Closes the outer end of a clothes rail's pull-out extension, and is the handle by which people pull it.

1. Tube: polished stainless, 22 mm outside, 20.8 mm bore, sawn square. Its end face is the datum.
2. Hangers with wire hooks up to 4 mm thick must not slide off the end.
3. Pushed right in, the extension stops when this part meets the flat end of a plastic fitting round the tube, a ring from 23 to 26 mm in diameter.
4. Hooks from 35 mm inside must be able to pass over it when lifted.
5. It must stay on under a hand pull of 35 N and cover the tube's sharp edge.
6. It can only be fitted after the tube has been passed through the fitting, at the factory.

Number needed: 200,000 a year.

A flange does most of the work. At 32 mm across it stands 5 mm above the tube all round, enough to stop a 4 mm hook, yet small enough for a 35 mm hook to lift over. Its flat inner face covers the sawn edge, meets the fitting when the extension is pushed in, and gives fingertips something to pull on. The outside is a shallow dome, 4 mm high, with a rounded rim.

The cap is moulded in PP, which bends without cracking. That matters for the spigot: 16 mm long, with four thin fins 21.4 mm across that fold back in the 20.8 mm bore and resist being drawn out. The 35 N pull is to be proved on samples.

The spigot is hollow, and the hollow runs up under the dome, which leaves a wall of 1.5 mm at the middle of the face. Round the hollow the flange is thicker, 3.2 mm where it meets the outside of the spigot, so the dome can sink there in a shallow ring. Longer holding pressure in the mould reduces this; the first mouldings must show whether it is enough. Two jaws in the mould form the fins.

The model, in OpenSCAD:

```openscad
// End cap. A domed flange on z = 0 that keeps the hangers on.

$fn = 96;

DRAFT = 1;
CORNER_R = 0.5;
INNER_D = 22;
TUBE_WALL = 0.6;
CAP_D = 32;
CAP_RIM = 1.5;
CAP_H = 4;
SPIGOT_L = 16;
SPIGOT_BORE = 15.6;
SPIGOT_WALL = 1.4;
FINS = 4;
FIN_ROOT = 1;
FIN_TIP = 0.7;
FIN_OVER = 0.6;
INNER_BORE = INNER_D - 2 * TUBE_WALL;
ARC_STEPS = 24;
eps = 0.01;

function lean(length, angle = DRAFT) = length * tan(angle);

function arc(centre, r, from, to) = [
    for (i = [0:ARC_STEPS])
        let (a = from + (to - from) * i / ARC_STEPS)
        centre + r * [cos(a), sin(a)]
];

bore = SPIGOT_BORE / 2;

// Half section of the hollow spigot, from z = 0 down. Its thin fins, drawn free,
// bend back in the tube's bore and hold as barbs.
module spigot() {
    tip = (INNER_BORE + FIN_OVER) / 2;
    root = bore + SPIGOT_WALL;
    polygon([
        [bore, eps],
        [bore, 0],
        [bore + lean(SPIGOT_L), -SPIGOT_L],
        [root, -SPIGOT_L],
        for (k = [FINS - 1:-1:0])
            let (z = -SPIGOT_L * (k + 1) / (FINS + 1))
            each [
                [root, z - FIN_ROOT / 2],
                [tip, z - FIN_TIP / 2],
                [tip, z + FIN_TIP / 2],
                [root, z + FIN_ROOT / 2]
            ],
        [root, eps]
    ]);
}

// Half section of the domed flange, with its rim rounded
module outline() {
    rim_draft = 3 * DRAFT;
    rim_x = CAP_D / 2 - lean(CAP_RIM, rim_draft);
    rim_r = 2 * CORNER_R;

    // The dome's arc is level at the axis and ends at the rim
    dome_h = CAP_H - CAP_RIM;
    dome_r = (rim_x ^ 2 + dome_h ^ 2) / (2 * dome_h);
    dome_c = [0, CAP_H - dome_r];

    // The rim's fillet is tangent to the drafted wall and to the dome
    wall = ([CAP_D / 2, 0] - dome_c) * [cos(rim_draft), sin(rim_draft)];
    meet = rim_draft + acos((wall - rim_r) / (dome_r - rim_r));
    rim_c = dome_c + (dome_r - rim_r) * [cos(meet), sin(meet)];
    dome = arc(dome_c, dome_r, meet, 90);

    polygon([
        [0, CAP_H - CAP_RIM],
        [bore - CORNER_R, CAP_RIM],
        [bore, 0],
        [CAP_D / 2, 0],
        each arc(rim_c, rim_r, rim_draft, meet),
        for (i = [1:ARC_STEPS]) dome[i]
    ]);
}

module cap() {
    rotate_extrude() {
        outline();
        spigot();
    }
}

cap();
```
